- Connects a turning crank to a rocker that pumps water in a toy. Pivot distance: 19.2 mm.
- All heights are from the crank disc's outer face.
- Crank pin: split peg, 4.0 mm in diameter and 5.7 mm long, barbs 4.6 mm across that catch at 4.6 mm.
- Rocker: a 4.2 mm eye from 2.9 to 8.3 mm, with a 5.2 mm counterbore in its outer 1.2 mm. The rocker's end is 3.7 mm in radius round the eye. No separate pin is available there.
- Load: up to 14 N, push and pull, once a turn at 30 rpm.
- Dry; snapped on by a child.
- Yearly need: 200,000.

The link must fill two heights: a thick eye on the crank pin, and no more than 2.9 mm where the rocker passes over it. So it is 5.5 mm thick at the crank and steps down to 2.5 mm, with about 0.2 mm of air on each face. The slope of the step ends 4.6 mm from the centre of the rocker's eye, clear of the 3.7 mm radius round it.

Since there is no loose pin, a split peg is moulded on the thin end and snaps into the rocker's counterbore. Its slit runs along the link, in line with the force, where the prongs are stiff. With 14 N acting 3.1 mm above the root, the peg sees about 43 N mm, or 17 MPa.

ABS takes that and lets the prongs spring. Injection moulding forms eye, step and peg in one shot. Two windows under the barbs do away with slides. The thick part is hollowed from the inner face to a 1.4 mm skin, so it cools without sink marks.

The part in CadQuery (millimetres):

```python
"""Crank link. The crank pin's axis is at x = 0, the rocker's eye toward +x.
z = 0 is the link's inner face, 0.2 mm (PLAY) outside the crank disc's outer face.
DISC_OUT, ROCKER_ARM_OUT and ROCKER_EYE_OUT are measured from the toy's middle plane."""

import math
import cadquery as cq

DRAFT = 1
THICK = 5
WIDE = 7.2
FLOOR = 1.4
HOLE, SEAT, SEAT_DEPTH = 4.2, 5.2, 1.2
PLAY, LEAD = 0.2, 0.3
JOURNAL = HOLE - PLAY
BARB, BARB_WIDE, BARB_LONG, SPLIT = 4.6, 2.2, 1.1, 1.6
CATCH, SLIT_ROOT = (BARB - HOLE) / 2, 0.5  # a prong bends by its catch: under 2% of strain in ABS, under 3% in acetal
WINDOW_OUT, WINDOW_WIDE, SHUT_OFF = 2.7, 2.3, 3  # room for the steel under a barb
LEAST_DRAFT = 0.6
DISC_OUT = 20
CRANK_LINK, LINK_THICK, LINK_THIN, LINK_STEP = 19.2, 5.5, 2.5, 14.6
ROCKER_ARM_OUT = 27.5
ROCKER_EYE_OUT = ROCKER_ARM_OUT + 0.8
SLOPE = math.tan(math.radians(LEAST_DRAFT))


def turned(profile):
    """A solid of revolution from (along the axis, radius) corners."""
    points = [(radius, z) for z, radius in profile]
    return cq.Workplane("XZ").polyline(points).close().revolve(360, (0, 0), (0, 1))


def side_profile(corners, half):
    """An outline in an upright plane, extruded to both sides."""
    return cq.Workplane("XZ", origin=(0, half, 0)).polyline(corners).close().extrude(2 * half)


def pin_hole():
    """The pin's hole: a straight land, a slight flare toward the inner face and a seat toward the outer one."""
    land = (LINK_THICK - THICK + SEAT_DEPTH, LINK_THICK - SEAT_DEPTH)
    flare = HOLE / 2 + land[0] * math.tan(math.radians(0.7))
    seat = SEAT / 2 + SEAT_DEPTH * math.tan(math.radians(DRAFT))
    return turned([
        (0, 0), (0, flare), (land[0], HOLE / 2), (land[1], HOLE / 2),
        (land[1], SEAT / 2), (LINK_THICK, seat), (LINK_THICK, 0),
    ])


def post(length, diameter):
    """A drafted peg in the mould's line of draw."""
    tip = diameter / 2 - (length - LEAD) * SLOPE
    return turned([(0, 0), (0, diameter / 2), (length - LEAD, tip), (length, tip - LEAD), (length, 0)])


def slit(tip, depth):
    """The gap between two prongs: drafted, and rounded at its root."""
    root = SPLIT / 2 - depth * SLOPE
    corners = [(-SPLIT / 2, tip), (-root, tip - depth), (root, tip - depth), (SPLIT / 2, tip)]
    return side_profile(corners, BARB).edges("|Y and <Z").fillet(SLIT_ROOT)


def barbed_peg(length):
    """A journal along z with two barbs, toward +x and -x. The barbs have the hole's own curve;
    their backs are square."""
    catch, crest, foot = length - BARB_LONG, HOLE / 2, JOURNAL / 2 - CATCH - 0.05
    barb = turned([(catch, 0), (catch, crest), (catch + 0.1, crest), (length, foot), (length, 0)])
    return (
        barb.translate((-CATCH, 0, 0))
        .union(barb.translate((CATCH, 0, 0)))
        .intersect(cq.Workplane("XY").box(2 * BARB, BARB_WIDE, length, centered=(True, True, False)))
        .union(post(length, JOURNAL))
    )


def split_peg(length):
    """A barbed journal that is moulded on a piece, slit down to its root."""
    return barbed_peg(length).cut(slit(length, length - 0.1))


def link_windows():
    """The two openings under the split peg's barbs, from z = 0 up to the catch faces."""
    catch = ROCKER_EYE_OUT - DISC_OUT - PLAY - BARB_LONG
    spread = catch * math.tan(math.radians(SHUT_OFF))
    radius = (JOURNAL - 0.15) / 2
    core = turned([(0, 0), (0, radius - catch * SLOPE), (catch, radius), (catch, 0)])
    return (
        cq.Workplane("XY")
        .rect(WINDOW_WIDE + 2 * spread, 2 * (WINDOW_OUT + spread))
        .extrude(catch, taper=SHUT_OFF)
        .cut(core)
        .translate((CRANK_LINK, 0, 0))
    )


outline = (
    cq.Sketch()
    .polygon([
        (-4.2, -3.6), (11, -5.6), (CRANK_LINK + 4.2, -3.9),
        (CRANK_LINK + 4.2, 3.9), (11, 5.6), (-4.2, 3.6), (-4.2, -3.6),
    ])
    .vertices("<X").fillet(3.8).reset()
    .vertices(">X").fillet(3.6).reset()
    .vertices("<Y or >Y").fillet(30).reset()
)

# the hollow in the inner face, clear of the wall around the pin's hole
cell_depth = LINK_THICK - FLOOR
wall = WIDE / 2 + cell_depth * math.tan(math.radians(DRAFT))
cell = (
    cq.Workplane("XY")
    .polyline([(2, -3.1), (LINK_STEP - 2.6, -4), (LINK_STEP - 2.6, 4), (2, 3.1)])
    .close()
    .extrude(cell_depth, taper=DRAFT)
    .cut(turned([(0, 0), (0, WIDE / 2), (cell_depth, wall), (cell_depth, 0)]))
)

step = side_profile([(LINK_STEP - 1.2, LINK_THICK), (LINK_STEP, LINK_THIN), (30, LINK_THIN), (30, LINK_THICK)], 10)

peg = (
    split_peg(ROCKER_EYE_OUT - DISC_OUT - PLAY - LINK_THIN)
    .rotate((0, 0, 0), (0, 0, 1), 90)  # the load runs along the slit, where the prongs are stiff
    .translate((CRANK_LINK, 0, LINK_THIN))
)

result = (
    cq.Workplane("XY")
    .placeSketch(outline)
    .extrude(LINK_THICK, taper=DRAFT)
    .cut(step)
    .cut(cell)
    .cut(pin_hole())
    .union(peg)
    .cut(link_windows())
)
```
